On top of a robot's travelling head stand a motor and a circuit board that need a cover against splashes and fingers. The datum is the underside of the shelf they stand on, at the back of the head's column. The shelf is 6 mm thick and 79 mm wide, with M3 threads in its side edges 54 and 116 mm ahead and 3 mm up. The motor, 42 mm square, reaches 46 mm up. The board ends 130 mm ahead, with wires to about 50 mm. The column closes the back to 43 mm; a cable enters above it. Below, a moving cover 83 mm wide reaches 144 mm ahead and rises to 4.5 mm under the datum. Screw heads in the case roof pass 61 mm up. 120 a year, easy to take off for service.

This is a deep, thin-walled box in small numbers, so I print it in PA12 by powder sintering and paint it. A mould would not pay at this volume, and bent sheet would need seams at the rounded front.

Outside it measures 84.6 x 146 mm, in line with the moving cover below. Its top at 56 mm clears the roof's screw heads by 5 mm, and inside it clears the motor by 7.5 mm. The lower edge stops 2.5 mm above the moving cover.

Walls and roof are 2.5 mm thick, enough to sink M3 countersunk heads. Two screws on each side go into the shelf's edges, so the cap lifts straight off. The back is open. The column fills it to 43 mm, and the gap above lets the cable in. A 1.4 mm chamfer round the inside of the mouth guides the cap over the shelf. Inside, the cap is 79.6 mm wide, 0.3 mm a side more than the shelf. At the shelf's own 79 mm it would have no play for the print's tolerance of about 0.3 mm or for paint, and might bind. The screws draw the walls in against the shelf.

The model, in build123d:

```python
"""Head cap."""

from dataclasses import dataclass, replace
from build123d import *

RIGHT = (1, 0, 0)
FORE = (0, -1, 0)
AFT = (0, 1, 0)
DOWN = (0, 0, -1)
UP = (0, 0, 1)
SIDES = (-1, 1)
CUT = Mode.SUBTRACT
HANGING = (Align.CENTER, Align.CENTER, Align.MAX)
CLEARANCE = {2.5: 2.9, 3: 3.4, 3.5: 3.9, 4: 4.5, 5: 5.5, 6: 6.6, 12: 13}
COUNTERBORE = {2.5: 5, 3: 6, 4: 8, 5: 10, 6: 11}
CAP = "ISO4762"
BUTTON = "ISO7380"
SUNK = "ISO10642"
TAPPING = "TAPPING"
SUNK_TAPPING = "WOOD"
DOWEL = "ISO2338"
FORMING = (TAPPING, SUNK_TAPPING)
SUNK_HEADS = {SUNK: 2.24, SUNK_TAPPING: 2}  # head diameter over d


def grid(us, vs):
    return [(u, v) for u in us for v in vs]


def row(middle, pitch, count):
    return [middle + pitch * (k - (count - 1) / 2) for k in range(count)]


def both(half):
    return (-half, half)


def facing(point, way):
    """The place at a point whose z axis looks along way."""
    return Plane(point, z_dir=way).location


@dataclass(frozen=True)
class Screws:
    """Like screws: each bears at one of the points, its head looks along way, and it passes grip before its thread.

    Of a dowel, the point is its free end, and grip is what stands out of its seat.
    """
    kind: str
    d: float
    length: float
    grip: float
    way: tuple
    points: list

    @property
    def name(self):
        return f"{self.kind} {'' if self.kind in (*FORMING, DOWEL) else 'M'}{self.d:g}x{self.length:g}"

    def at(self, depth=0):
        return [facing(Vector(p) - Vector(self.way) * depth, self.way) for p in self.points]

    def moved(self, place):
        turn = Location((0, 0, 0), place.orientation)
        return replace(self, way=tuple((turn * Pos(self.way)).position), points=[tuple((place * Pos(p)).position) for p in self.points])


@dataclass(frozen=True)
class Guide:
    """A miniature profile rail and its block."""
    name: str
    rail: tuple  # width, height
    pitch: float
    seat: float  # height of the screw heads' seat
    block: tuple  # length, width, height over the rail's underside
    holes: tuple  # along, across, depth of their M3 thread
    grams: tuple  # a metre of rail, a block


MGN12 = Guide("MGN12H", (12, 8), 25, 3.5, (45.4, 27, 13), (20, 20, 3.5), (650, 54))


@dataclass(frozen=True)
class Motor:
    """A NEMA stepper."""
    size: float
    length: float
    holes: float
    thread: float
    pilot: float
    shaft: tuple  # diameter, length
    encoder: float = 0

    def spots(self, u=0, v=0):
        return [(u + a, v + b) for a, b in grid(both(self.holes / 2), both(self.holes / 2))]


@dataclass(frozen=True)
class Nut:
    """A flanged anti-backlash lead nut."""
    bore: float
    lead: float
    body: tuple  # diameter, length
    flange: tuple  # length, width, thickness
    holes: float
    thread: float


TR8 = Nut(8, 8, (10, 15), (22, 12, 3.5), 16, 3)
SENSOR = (23, 8, 8)
SENSOR_HOLE = 17
SENSOR_EYE = 4
SENSOR_GAP = 1


def rail_screws(guide, length, screw_length):
    return Screws(CAP, 3, screw_length, guide.seat, UP, [(u, 0, guide.seat) for u in row(0, guide.pitch, int((length - 10) // guide.pitch) + 1)])


def block_screws(guide, middles, length):
    """Screws through a carriage into blocks that stand at these places along the rail."""
    grip = length - guide.holes[2] + 0.5
    spots = grid(both(guide.holes[0] / 2), both(guide.holes[1] / 2))
    return Screws(CAP, 3, length, grip, UP, [(m + u, v, guide.block[2] + grip) for m in middles for u, v in spots])


SENSOR_SCREW = Screws(CAP, 3, 10, 5, UP, [(-SENSOR_HOLE, 0, 5)])
Z_RANGE = (-150, 0)


@dataclass(frozen=True)
class Lift:
    """A vertical screw slide. Datum: the middle of the column's back, level with the underside of the shelf."""
    width: float
    depth: float
    zs: tuple  # the column's ends
    guide: Guide
    rail_x: float
    rail_l: float
    motor: Motor
    nut: Nut
    screw: tuple  # x, y
    bearing: tuple  # bore, outside, width
    slide: tuple  # half width, thickness, height
    foot_z: float  # its top
    cap: tuple  # depth, lower edge, top, corner radius
    travel: float
    stop: tuple  # diameter and length of the pin in its foot

    @property
    def slide_ys(self):
        back = -WALL - self.guide.block[2]
        return back - self.slide[1], back

    @property
    def slide_z(self):
        return SLIDE_TOP - self.slide[2] / 2

    @property
    def dust_y(self):
        return self.slide_ys[0] - 2.5 - DUST_T

    @property
    def rail_at(self):
        return Plane((self.rail_x, -WALL, SLIDE_TOP - self.rail_l / 2), x_dir=UP, z_dir=FORE).location

    @property
    def block_u(self):
        return self.rail_l / 2 - self.slide[2] / 2

    @property
    def motor_at(self):
        return Pos(*self.screw, SHELF_T) * Rot(X=180)

    @property
    def nut_at(self):
        return Pos(*self.screw, SLIDE_TOP - self.slide[2]) * Rot(X=180)

    @property
    def sensor_at(self):
        return Plane((self.screw[0] - 13, sum(self.slide_ys) / 2, 0), x_dir=RIGHT, z_dir=DOWN).location

    @property
    def screws(self):
        half, dust = self.slide[0], both(self.slide[0] - 6.5)
        high, low = SLIDE_TOP + OVERTRAVEL, SLIDE_TOP - self.slide[2] - self.travel - OVERTRAVEL
        return {
            "top stop": Screws(DOWEL, 4, 14, -high, DOWN, [(half - 2.5, self.slide_ys[1] - 2.5, high)]),
            "foot stop": Screws(DOWEL, *self.stop, low - self.foot_z, UP, [(self.screw[0] - self.nut.flange[0] / 2 - 5, self.screw[1], low)]),
            "rail": rail_screws(self.guide, self.rail_l, 8).moved(self.rail_at),
            "block": block_screws(self.guide, [self.block_u], 8).moved(self.rail_at),
            "shelf": Screws(SUNK, 3, 12, WALL, AFT, [(x, 0, SHELF_T / 2) for x in both(half)]),
            "foot": Screws(SUNK, 3, 12, WALL, AFT, [(x, 0, self.foot_z - FOOT_H / 2) for x in both(half - 4)]),
            "motor": Screws(CAP, self.motor.thread, 6, 2.8, DOWN, [(x, y, SHELF_T - 2.8) for x, y in self.motor.spots(*self.screw)]),
            "nut": nut_screws(self.nut).moved(self.nut_at),
            "dust top": Screws(BUTTON, 3, 6, DUST_T, DOWN, [(x, self.dust_y - 7, -DUST_T) for x in dust]),
            "dust foot": Screws(BUTTON, 3, 6, DUST_T, DOWN, [(x, self.dust_y + 8, self.foot_z - FOOT_H - DUST_T) for x in dust]),
            "sensor": SENSOR_SCREW.moved(self.sensor_at),
            "target": Screws(SUNK, 4, 8, 2.5, UP, [(self.sensor_at.position.X - SENSOR_EYE, self.sensor_at.position.Y, -SENSOR[2] - SENSOR_GAP)]),  # a steel head for the sensor
            **{("fork", s): Screws(SUNK, 3, 10, TINE_T, (s, 0, 0), [(s * (half + TINE_T), self.slide_ys[0] + 5, self.slide_z + v) for v in both(self.slide[2] / 2 - 6)]) for s in SIDES},
            **{("cap", s): Screws(SUNK, 3, 10, SHELL + CAP_PLAY, (s, 0, 0), [(s * (self.width / 2 + CAP_PLAY), y, SHELF_T / 2) for y in (-54, 30 - self.cap[0])]) for s in SIDES},
        }


def nut_screws(nut):
    return Screws(CAP if nut == TR8 else BUTTON, nut.thread, 8, nut.flange[2], UP, [(x, 0, nut.flange[2]) for x in both(nut.holes / 2)])


WALL = 5
SHELF_T = 6
FOOT_H = 10
SLIDE_TOP = -10
DUST_T = 1
TINE_T = 3.5
SHELL = 2.5
CAP_PLAY = 0.3  # at each side of the shelf, for the print's tolerance and paint
OVERTRAVEL = 0.5
Z_MOTOR = Motor(42, 40, 31, 3, 22, (8, 274))
MAIN = Lift(84, 22, (-281, 43), MGN12, -20, 250, Z_MOTOR, TR8, (3, -27), (5, 11, 5), (35.5, 16, 52), -270, (146, -2, 56, 18), -Z_RANGE[0], (6, 65))


def panel(us, vs, radius=0, mode=Mode.ADD):
    """A rectangle between these limits, in the sketch that is open."""
    with Locations((sum(us) / 2, sum(vs) / 2)):
        size = abs(us[1] - us[0]), abs(vs[1] - vs[0])
        RectangleRounded(*size, radius, mode=mode) if radius else Rectangle(*size, mode=mode)


def holes(places, d, depth, lead_in=0):
    """Holes that go in along -z of each place."""
    with Locations(*places):
        Cylinder(d / 2, depth, align=HANGING, mode=CUT)
        if lead_in:
            Cone(d / 2, d / 2 + lead_in, lead_in, align=HANGING, mode=CUT)


def clearance(*sets, counterbore=0):
    """Clearance holes for these screws, with their countersinks, or counterbores of that depth."""
    for s in sets:
        d = CLEARANCE[s.d]
        holes(s.at(), d, s.grip, (SUNK_HEADS[s.kind] * s.d - d) / 2 if s.kind in SUNK_HEADS else 0)
        if counterbore:
            holes(s.at(-counterbore), COUNTERBORE[s.d], counterbore)


def level(z):
    return Plane.XY.offset(z)


lift = MAIN

depth, low, top, radius = lift.cap
half = lift.width / 2 + CAP_PLAY
with BuildPart() as cap:
    for wall, z, mode in ((0, top, Mode.ADD), (SHELL, top - SHELL, CUT)):
        with BuildSketch(level(low)) as plan:
            panel(both(half - wall), (wall - depth, 0))
            fillet(plan.vertices().group_by(Axis.Y)[0], radius - wall)
        extrude(amount=z - low, mode=mode)
    mouth = [e for e in cap.edges().group_by(Axis.Z)[0] if abs(e.center().X) < half - SHELL + 0.1 and e.distance_to(plan.sketch) < 0.01]
    chamfer(mouth, 1.4)
    clearance(lift.screws["cap", -1], lift.screws["cap", 1])

result = cap.part
```
